The foot of a table-mounted robot arm that turns about a vertical axis. Datum: that axis and the table face, z = 0; angles from the cable socket.
- Table: four M8 on a 170 mm circle at 45°; two 6 mm pins at radius 91.5, at 90° and 270°.
- Arm: spigot 123.98 mm, 15 long, shoulder at z = 91.5. Twenty radial M5 countersunk screws, 7 below the shoulder, in pairs ±7.5° about every 30° except 0° and 180°. Its 4 mm dowel: 180°, 4 below.
- A band 2 thick and 14 wide hides the screws, flush with the arm's 142 mm skin above it.
- Socket: M25 x 1.5, 30 mm seat 91 from the axis, z = 34.
- Closing plate below: 2 thick, radius 85.5, notched R10 round the bolts, corners R7.7; four M3 on a 140 mm circle at 45°.
- 459 N m, turning or tilting. IP54. 1,000 a year.

The base must spread 459 N m from a 124 mm neck to four bolts. Tilting about the foot's edge loads the farthest bolt with at most about 1.6 kN, which is easy for M8, so shape matters more than strength. A hollow flare from a 195 mm foot up to the neck suits a gravity die casting in A356, and 1,000 a year pays for the die.

The bolts lie inside the flare, so each gets a vee-shaped recess for the tool. The vee leans inward by 2.1° for draft, and the wall behind it is at least 6.6 mm. Solid metal runs from each bolt's seat down to the table.

The band leaves the neck 138 mm outside, so its wall is 7 mm, enough for the countersinks. A slot open at the top lets the dowel slide in while the shoulder closes. The plate's recess is 4 mm deep, so that its screw heads clear the table. Neck, socket seat and recess are machined.

CAD program (build123d, mm):

```python
"""Base."""

import functools
import math
from build123d import *

SHOULDER_HEIGHT = 176.5
LEAD_IN, STOCK = 0.5, 1.5  # chamfer, stock on cast faces
PITCH = {2.5: 0.45, 3: 0.5, 4: 0.7, 5: 0.8, 6: 1, 8: 1, 12: 1, 16: 1, 22: 1, 25: 1.5}  # from M8 on, the fine threads of sockets and switches
CLEAR = {2.5: 2.9, 3: 3.4, 4: 4.5, 5: 5.5, 8: 9}
COUNTERSUNK_HEAD, SUNK = 2.24, 0.2  # ISO 10642, in diameters; how far the heads lie under the bands
DOWEL = (4, 8)
DOWEL_ANGLE = 180
DOWEL_SLOT, SLOT_PLAY, SLOT_CORNER = 6.5, 0.05, 1  # depth of its slot in the neck
JOURNAL_RAMP = 2
CAM_NUT = (4, 4)
BAND_WALL, BAND_STRETCH = 2, 1.01
EARTH_RISE = 6
GAUGE_WAY = 6
XT60 = dict(name="XT60", plus=-3.6, length=13.5, height=4.2, wire=3.4, clamp_name="Large", clamp=(20, 10), bus=10.2, earth=10.2, lay=("minus", "plus", "bus", "earth"))
BOARD = 1.6
READER = 2
MAGNET_RING = 4
AIR_GAP = 0.5
DECK = 4
RECESS = 2
SPRING_ROOM = 1


class JointSize:
    """One size of servo joint. z runs from the face of its output flange toward its cover, x along its branch."""

    def __init__(self, **sizes):
        self.__dict__.update(sizes)
        self.z_top = self.out + self.top
        self.neck_r = self.r - BAND_WALL
        self.band_r = round(self.neck_r / BAND_STRETCH, 1)
        self.spigot_length = self.band + 1
        self.z_ring = self.collar - RECESS
        self.z_race = self.z_ring + self.ring_width
        self.z_brim = self.z_race + self.race_width + 1
        self.z_adapter = self.z_brim + self.brim
        self.z_can = self.z_adapter + self.adapter
        self.z_shoulder = self.z_can + self.can_flange
        self.z_rib = self.z_shoulder + self.rib
        self.z_front_bearing = self.z_can + RECESS - self.front_bearing[2]
        self.z_seal = self.z_front_bearing - JOURNAL_RAMP / 2 - self.seal[2]
        self.z_nose = self.z_ring - self.nose_seal[2] - 1
        self.z_nut = self.z_ring + 1
        self.z_cam = self.z_nut + CAM_NUT[1]
        self.z_cam_shoulder = self.z_race + 3
        self.z_stack = self.z_shoulder + 0.5 + self.winding
        self.z_rear_bearing = self.z_stack + self.stack + self.winding + 1.5
        self.z_brake = self.z_rear_bearing + self.bearing[2] + SPRING_ROOM + 2
        self.z_rim = self.z_brake - RECESS
        self.z_motor_ring = self.z_brake + self.brake[1] + 1
        self.z_deck = self.z_motor_ring + MAGNET_RING + AIR_GAP + READER
        self.z_output_ring = self.z_deck + DECK + READER + AIR_GAP
        self.z_tube_end = self.z_output_ring + MAGNET_RING + 0.5
        self.z_board = self.z_rim + self.board_pillar
        self.z_earth = self.z_board + EARTH_RISE
        self.z_carrier_screw = self.z_rim - 4.5 + self.carrier_screw
        self.z_well = self.z_board + BOARD + self.cover_pillar
        self.z_ring_screw = self.z_race + 1.5 * self.screw - self.ring_screw
        self.z_tube = 1 - self.spigot_length
        self.tube_bore = self.tube[0] - 2 * self.tube[1]
        self.deck_r = self.brake[0] / 2 + 1
        self.gauge_r = (self.bore - GAUGE_WAY) / 2 - 0.1
        self.neck_angles = [360 * k / self.screws + side * 90 / self.screws for k in range(self.screws) if k % (self.screws // 2) for side in (-1, 1)]
        self.reader_screw_r = self.encoder / 2 + 4.5


LARGE = JointSize(
    r=71, out=85, branch=85, band=14, top=103, belly=74, belly_at=18, top_r=66.5, seam=57.5, slant=25.5, crotch=82, panel=84,
    name="Large", wall=5, tongue_depth=3.5, rib=16, fit=0.02, spigot=124, spigot_wall=11, neck_screw=(5, 16), neck_line=7, collar=5.5, dust_seal=8,
    gear=32, ratio=120, bore=134, ring=110, teeth=82, ring_width=17, ring_circle=100, race=109, race_width=22, roller=8, brim=4,
    gear_circle=124, screw=5, screws=12, gear_screw=50, ring_screw=40, ring_seal=(86, 1.5), brim_seal=(112, 1.5),
    adapter=8, can=110, can_flange=5, stator=104, rotor=66, stack=30, winding=7, watts=900, torque=3.6, amps=21, phase_wire=3,
    front_bearing=(40, 62, 12), front_bearing_name="6908", bearing=(35, 55, 10), bearing_name="6907", seal=(38, 50, 7), nose_seal=(30, 40, 5),
    cam_seat=34, cam_flats=31, rotor_seat=40, hub=34, flats=31, tail=30, shaft_bore=26, window=(38, 24, 8),
    brake=(80, 22, 72), brake_screw=30, brake_torque=5, encoder=46, tube=(25, 1), tube_bearing=(25, 32, 4), tube_bearing_name="6705",
    carrier_screw=40, heat_boss=40, pillar_r=49, board_pillar=48, cover_pillar=13, board_r=58, socket_r=50, notch=(40, 9), lane=30, drop_r=60, branch_bus=(32.5, -11.5),
    branch_plug=XT60, tube_plug=XT60, hand=1, bush_lane=5, rated=280, peak=459, speed=120,
    grams=dict(flexspline=230, ring=520, cam=400, inner=640, outer=760, stator=1350, rotor=470, brake=640, disc=70))
FOOT_R, FOOT, FOOT_CIRCLE, FOOT_BOLT, FOOT_SPOT, FOOT_SPOT_DEPTH = 97.5, 16, 170, 8, 17, 1
BASE_HEIGHT = SHOULDER_HEIGHT - LARGE.out
BASE_FLARE = ((94, FOOT), (79, 44), (72.5, BASE_HEIGHT - LARGE.band))
BASE_ROOM = ((84, 0), (82, 14), (68, 42), (63, BASE_HEIGHT - LARGE.band - 4))
BASE_WALL, FOOT_PIN, FOOT_PIN_R, FOOT_PIN_DEPTH = 8, 6, 91.5, 8
BASE_PLATE_R, BASE_PLATE_NOTCH, BASE_PLATE_CUTTER, BASE_PLATE_PLAY, BASE_PLATE_SEAT, BASE_PLATE_CIRCLE = 85.5, 10, 16, 0.3, 4, 140
RECESS_R, RECESS_ANGLE, RECESS_LEAN = 74, 50, 2.1  # the vee round each foot bolt
SOCKET_HEIGHT, SOCKET_FACE, SOCKET_PAD, SOCKET_SPOT, BASE_SOCKET_THREAD = 34, 91, 33, 30, 25
UP = (Align.CENTER, Align.CENTER, Align.MIN)


def sin(degrees):
    return math.sin(math.radians(degrees))


def cos(degrees):
    return math.cos(math.radians(degrees))


def polar(r, angle, z=0):
    return Vector(r * cos(angle), r * sin(angle), z)


def chamfered(points):
    """A closed outline of (r, z); a third number breaks that corner by so much."""
    out = []
    for before, corner, after in zip([points[-1], *points], points, [*points[1:], points[0]]):
        here = Vector(corner[:2])
        cut = [here + (Vector(p[:2]) - here).normalized() * corner[2] for p in (before, after)] if corner[2:] else [here]
        out += [(round(p.X, 4), round(p.Y, 4)) for p in cut]
    return out


def half_section(points):
    return Plane.XZ * Face(Wire.make_polygon(chamfered(points)))


def curved_section(rows, corners):
    """A half section whose wall is a curve through rows, closed by straight lines through corners."""
    wall = Edge.make_three_point_arc(*rows) if len(rows) == 3 else Edge.make_spline([Vector(p) for p in rows])
    return Plane.XZ * Face(Wire([wall, *Wire.make_polygon([rows[-1], *corners, rows[0]], close=False).edges()]))


def bolt_circle(d, count, z, half_step=False):
    return [Pos(polar(d / 2, 360 * (k + half_step / 2) / count, z)) for k in range(count)]


def around(r, angles, z):
    return [Rot(0, 0, a) * Pos(r, 0, z) for a in angles]


def radial(r, angles, z):
    """Places under a band, at radius r, with z pointing outward."""
    return [Rot(0, 0, a) * Pos(r, 0, z) * Rot(0, 90, 0) for a in angles]


def neck_holes(j, r):
    """A pair about every 30°, but none at 0° or at the dowel. They clamp the neck onto the spigot, and carry the link's torque and bending."""
    return radial(r, j.neck_angles, -j.neck_line)


def dowel_slot(j):
    """Open at a neck's end, so that the dowel slides in and leaves the shoulder free to close."""
    with BuildPart() as part:
        with BuildSketch(Plane.YZ.offset(j.spigot / 2 - 1)):
            RectangleRounded(DOWEL[0] + SLOT_PLAY, 2 * DOWEL_SLOT, SLOT_CORNER)
        extrude(amount=j.neck_r - j.spigot / 2 + 2)
    return Rot(0, 0, DOWEL_ANGLE) * part.part


def tapped(d, depth):
    """A blind hole under z = 0: its thread, and two pitches of tap drill beyond."""
    core = (d - PITCH[d]) / 2
    return Solid.revolve(half_section([(0, 0), (d / 2, 0), (d / 2, -depth), (core, -depth), (core, -depth - 2 * PITCH[d]), (0, -depth - 2 * PITCH[d] - 0.36 * core)]), 360, Axis.Z)


def countersunk(d):
    """The hole for a countersunk screw through a neck."""
    head, r = COUNTERSUNK_HEAD * d / 2 + SUNK, CLEAR[d] / 2
    return Rot(0, 0, 30) * Solid.revolve(half_section([(0, 0.1), (head + 0.1, 0.1), (r, r - head), (r, -10), (0, -10)]), 360, Axis.Z)


@functools.cache
def neck(j):
    """The seat of a band. It takes the spigot of the next link, which a dowel clocks and countersunk screws hold."""
    d = j.neck_screw[0]
    with BuildPart() as part:
        revolve(half_section([(j.spigot / 2, -j.band), (j.neck_r, -j.band), (j.neck_r, 0), (j.spigot / 2, 0, LEAD_IN)]))
        with Locations(*neck_holes(j, j.neck_r)):
            add(countersunk(d), mode=Mode.SUBTRACT)
        add(dowel_slot(j), mode=Mode.SUBTRACT)
    return part.part


def bolt_recess(apex, z):
    """The vee round a foot bolt, leaning inward for draft."""
    reach = 45
    side = 2 + reach * sin(RECESS_ANGLE) / cos(RECESS_ANGLE)
    vee = Face(Wire.make_polygon([(apex, -2, z), (apex + reach, -side, z), (apex + reach, side, z), (apex, 2, z)]))
    return Solid.extrude(vee, Vector(-sin(RECESS_LEAN), 0, cos(RECESS_LEAN)) * (BASE_HEIGHT - FOOT))


@functools.cache
def base_skin():
    with BuildPart() as part:
        revolve(curved_section(BASE_FLARE, [(0, BASE_FLARE[-1][1]), (0, 0), (FOOT_R, 0), (FOOT_R - 0.5, FOOT - 1), (FOOT_R - 1.5, FOOT)]))
        with PolarLocations(0, 4, 45):
            add(bolt_recess(RECESS_R, FOOT), mode=Mode.SUBTRACT)
        with BuildSketch(Pos(SOCKET_FACE + STOCK, 0, SOCKET_HEIGHT) * Rot(0, -RECESS_LEAN, 0) * Plane.YZ.location):
            Circle(SOCKET_PAD / 2)
            Polygon((-SOCKET_PAD / 2 - 1, -20), (SOCKET_PAD / 2 + 1, -20), (SOCKET_PAD / 2, 0), (-SOCKET_PAD / 2, 0), align=None)
        extrude(amount=-25)
    return part.part


@functools.cache
def base_room():
    """The hollow of the base."""
    top = BASE_ROOM[-1][1]
    with BuildPart() as part:
        revolve(half_section([(0, -STOCK), (BASE_ROOM[0][0] + 0.2, -STOCK), *BASE_ROOM[1:], (LARGE.spigot / 2 - STOCK, top + 2), (0, top + 2)]))
        with PolarLocations(0, 4, 45):
            add(bolt_recess(RECESS_R - BASE_WALL, -STOCK), mode=Mode.SUBTRACT)
    return part.part


BASE_PLATE_SCREWS = bolt_circle(BASE_PLATE_CIRCLE, 4, 0, True)


def base_plate_outline(play):
    """A circle that gives way to the four foot bolts."""
    with BuildSketch() as sketch:
        Circle(BASE_PLATE_R + play)
        with Locations(*bolt_circle(FOOT_CIRCLE, 4, 0, True)):
            Circle(BASE_PLATE_NOTCH - play, mode=Mode.SUBTRACT)
        corners = [v for v in sketch.vertices() if abs(v.X * v.Y) > 1 and math.hypot(v.X, v.Y) > BASE_PLATE_R - 1]
        fillet(corners, BASE_PLATE_CUTTER / 2 - BASE_PLATE_PLAY + play)
    return sketch.sketch


seat = base_plate_outline(BASE_PLATE_PLAY)
with BuildPart() as part:
    add(base_skin())
    add(base_room(), mode=Mode.SUBTRACT)
    with Locations((0, 0, BASE_HEIGHT)):
        Hole(LARGE.spigot / 2, LARGE.band + 8)
        add(neck(LARGE))
    with Locations(*bolt_circle(FOOT_CIRCLE, 4, FOOT, True)):  # four M8 on a 170 circle
        Hole(CLEAR[FOOT_BOLT] / 2, FOOT)
        Hole(FOOT_SPOT / 2, FOOT_SPOT_DEPTH)
    extrude(seat, BASE_PLATE_SEAT, mode=Mode.SUBTRACT)
    with Locations(*BASE_PLATE_SCREWS):
        add(Pos(0, 0, BASE_PLATE_SEAT) * Rot(180, 0, 0) * tapped(3, 7), mode=Mode.SUBTRACT)
    with Locations(*around(FOOT_PIN_R, (90, 270), 0)):
        Hole(FOOT_PIN / 2, FOOT_PIN_DEPTH)
    with Locations(Plane.YZ * Pos(0, SOCKET_HEIGHT, SOCKET_FACE)):
        Hole(BASE_SOCKET_THREAD / 2, 30)
        Cylinder(SOCKET_SPOT / 2, 5, align=UP, mode=Mode.SUBTRACT)

result = part.part
```
